A rack for five flat circuit boards has a post at each front corner. The posts hold the fronts of the plastic board guides and carry the deck above.

- Datum: the post's centre on the rack's floor. The rails above lie at 123 mm.
- Floor and rails each have a hole for one M3 screw on the post's axis. The screws reach 5 mm into the post from below and 6 mm from above.
- Guides lie against the inner face, 6 mm from the axis. Each has a nylon peg, 3.29 mm in diameter and 5 mm long, to be pressed in at 12.8, 33.12, 53.44, 73.76 and 94.08 mm height.
- The front face, also 6 mm from the axis, takes M2.5 screws for board panels at 18 and 99.28 mm.
- Load: 120 N down.
- Two a year, which should be interchangeable left and right.

Both faces that matter lie 6 mm from the axis, so 12 mm square 6061 bar fits without milling. I saw it to 123 mm and drill it in a jig.

The five peg holes are 3.2 mm, which gives the nylon pegs 0.09 mm of press. I drill them right through, so the same post serves left and right.

The holes cross in a small section, so I check their depths. The M3 end threads are 7 mm deep, and their tap drill ends at 8.5 mm. The first peg hole begins at 11.2 mm. The M2.5 threads in front are 6 mm deep, and the lower one keeps over 2 mm of metal to the nearest peg hole.

At a peg hole 8.8 x 12 mm of section is left, and 120 N on it is 1.1 MPa.

The model, in CadQuery:

```python
"""Front post."""

import cadquery as cq

PITCH = {2.5: 0.45, 3: 0.5, 4: 0.7, 5: 0.8}
DISC_Z, DISC_T = 171, 4
DISC_TOP = DISC_Z + DISC_T
BOARD_T = 1.6
BAY_H = 80
FRAME_Z = DISC_TOP + BAY_H
FRAME_BAR = (14, 18)
FRAME_TOP = FRAME_Z + FRAME_BAR[1]
FLOOR_T = 3
CAGE_Z = FRAME_TOP + FLOOR_T
POST = 12
POST_L = 123
CARD_Z = 288
SLOT_PITCH = 20.32
SLOTS = 5
SLOT_ZS = [CARD_Z + k * SLOT_PITCH for k in range(SLOTS)]
GUIDE_PEG_D = 3.2
DIN_Z = 6
BACKPLANE_ZS = [z + DIN_Z for z in SLOT_ZS]
PANEL_ZS = (BACKPLANE_ZS[0], BACKPLANE_ZS[-1])  # screws for the end cards' front panels, which are left off


def drilled(body, face, points, d, depth):
    return body.copyWorkplane(face).pushPoints(points).hole(d, depth)


def tapped(body, face, points, d, depth):
    """A blind thread, with the tap drill three pitches deeper."""
    body = drilled(body, face, points, d, depth)
    return drilled(body, face, points, d - PITCH[d], depth + 3 * PITCH[d])


PEG_ZS = [z + BOARD_T / 2 - CAGE_Z for z in SLOT_ZS]

top = cq.Workplane("XY", origin=(0, 0, POST_L))
bottom = cq.Workplane("YX")
side = cq.Workplane("YZ", origin=(POST / 2, 0, 0))
front = cq.Workplane("XZ", origin=(0, -POST / 2, 0))

part = cq.Workplane("XY").box(POST, POST, POST_L, centered=(True, True, False))
part = tapped(part, top, [(0, 0)], 3, 7)
part = tapped(part, bottom, [(0, 0)], 3, 7)
part = drilled(part, side, [(0, z) for z in PEG_ZS], GUIDE_PEG_D, POST)
part = tapped(part, front, [(0, z - CAGE_Z) for z in PANEL_ZS], 2.5, 6)

result = part
```
